- Nose strip of a drone's straight centre wing, one on each side of the body.
- Datum: the foremost line of the wing; x aft.
- Section: the front 10 mm of an aerofoil with 274 mm chord, 13% thick and 3% cambered.
- The upper and lower wing skins begin at x = 10 and must run on flush.
- It fills 471 mm of span, between the wing's middle piece and the joint to the outer wing.
- A channel inside the wing backs both seams from x = 4 to 16.
- The skins beside it change length by about 3 mm over the temperature range.
- Air presses on it with about 5 N at 30 m/s.
- Sun, rain, −20 to +50 °C.
- 200 a year.

The load is slight; length is the harder question. The strip is bonded beside skins that move 3 mm, and a stiffer or steadier material would strain those joints at every change of weather. It is therefore ASA, which moves by 471 mm × 0.00009 × 70 K = 3 mm as well, and which stands sunlight.

The section is a C about 18 mm high and 10 mm deep that opens toward the rear. It widens all the way, so sheet formed over a tool comes off freely. The wall is 1.15 mm.

The rear edges are trimmed to leave a 0.15 mm seam to the skins. About 6 mm inside each edge rests on the channel and is bonded there. The section is constant along the span, so the same piece serves both sides. It is painted after trimming.

The part in build123d (millimetres):

```python
"""Leading edge. The wing's foremost line, the brief's x = 0, lies at x = 504 here; y runs along the span from one end of the strip, z up."""

import math
from bisect import bisect
from build123d import *

SKIN = 1.15
SEAM = 0.15  # between two trimmed edges
LEAD_X, TRAIL_X = 504, 778
JOINT_Y = 583  # the outer wings plug on here
STUB_Y, TIP_Y = 112, 1112  # saddle and winglets are pieces of their own
WING = [  # along the span, leading edge, trailing edge, thickness and camber as shares of the chord
    (JOINT_Y, LEAD_X, TRAIL_X, 0.13, 0.03),
    (850, 535, TRAIL_X, 0.122, 0.03),
    (TIP_Y, 569, TRAIL_X, 0.115, 0.03),
    (1208, 598, 786, 0.105, 0.025),
    (1250, 621, 792, 0.095, 0.02),
    (1298, 657, 796, 0.085, 0.015),
    (1326, 690, 800, 0.08, 0.01),
    (1338, 718, 799, 0.07, 0.005),
    (1343, 748, 792, 0.06, 0),
]
EDGE = 0.7  # half the thickness of a trailing edge
CAP_X = 514  # the centre wing's leading edge is a strip of its own
CENTRE_L = JOINT_Y - STUB_Y - SEAM


def blend(rows, at):
    """The row at a place between the given ones, on curves that never overshoot them."""
    xs = [r[0] for r in rows]
    k = min(max(bisect(xs, at) - 1, 0), len(xs) - 2)
    h = xs[k + 1] - xs[k]
    t, out = (at - xs[k]) / h, []
    for ys in list(zip(*rows))[1:]:
        before, rate, after = ((ys[i + 1] - ys[i]) / (xs[i + 1] - xs[i]) for i in (max(k - 1, 0), k, min(k + 1, len(xs) - 2)))
        p, q = (2 * a * rate / (a + rate) if a * rate > 0 else 0 for a in (before, after))
        out.append((1 + 2 * t) * (1 - t) ** 2 * ys[k] + t * (1 - t) ** 2 * h * p + t * t * (3 - 2 * t) * ys[k + 1] + t * t * (t - 1) * h * q)
    return out


def spline(point, start, end, count):
    """A smooth edge through point(t), t from start to end."""
    step, tiny = (end - start) / count, 1e-3
    ways = [(point(start + step * tiny) - point(start)) / tiny, (point(end) - point(end - step * tiny)) / tiny]
    return Edge.make_spline([point(start + step * k) for k in range(count + 1)], ways, parameters=list(range(count + 1)), scale=False)


def closed(a, b=None):
    """One edge closed by a line, or two edges that run the same way by two."""
    return Wire([a, Edge.make_line(a @ 1, a @ 0)] if b is None else [a, Edge.make_line(a @ 1, b @ 1), b, Edge.make_line(b @ 0, a @ 0)])


def foil_point(row, turn, depth=0.0, swell=0.0):
    """On an aerofoil in the XZ plane: turn is 0 at the nose, pi at the trailing edge above and -pi below."""
    lead, trail, thick, camber = row

    def outside(turn):
        root = math.sin(turn / 2)
        u, chord = root * root, trail - lead
        half = 5 * thick * chord * (0.2969 * abs(root) - 0.126 * u - 0.3516 * u**2 + 0.2843 * u**3 - 0.1036 * u**4) + EDGE * u
        mean = camber * chord * ((0.8 * u - u * u) / 0.16 if u < 0.4 else (0.2 + 0.8 * u - u * u) / 0.36)
        return Vector(lead + chord * u, 0, mean + math.copysign(half, root) + swell * half * (1 - u) ** 3 * (turn > 0))

    way = (outside(min(turn + 0.01, math.pi)) - outside(max(turn - 0.01, -math.pi))).normalized()
    return outside(turn) + Vector(way.Z, 0, -way.X) * depth


def foil_turn(row, x):
    return 2 * math.asin(math.sqrt((x - row[0]) / (row[1] - row[0])))


def foil_side(row, start, end, depth=0.0, count=18):
    return spline(lambda turn: foil_point(row, turn, depth), start, end, count)


def wing_row(span):
    return blend(WING, max(span, JOINT_Y))


KEEP = Mode.INTERSECT
Y = Vector(0, 1, 0)
FAR = 2000
ANY = (-FAR, FAR)


def block(xs, ys, zs, mode=Mode.ADD):
    """A box between two x, two y and two z."""
    add(Solid.make_box(*(max(v) - min(v) for v in (xs, ys, zs)), Plane((min(xs), min(ys), min(zs)))), mode=mode)


def skin_strip(row, start, end):
    return closed(foil_side(row, start, end), foil_side(row, start, end, SKIN))


row = wing_row(0)
turn = foil_turn(row, CAP_X + 3)
with BuildPart() as cap:
    extrude(Face(skin_strip(row, -turn, turn)), CENTRE_L, Y)
    block((0, CAP_X - SEAM / 2), ANY, ANY, KEEP)

result = cap.part
```
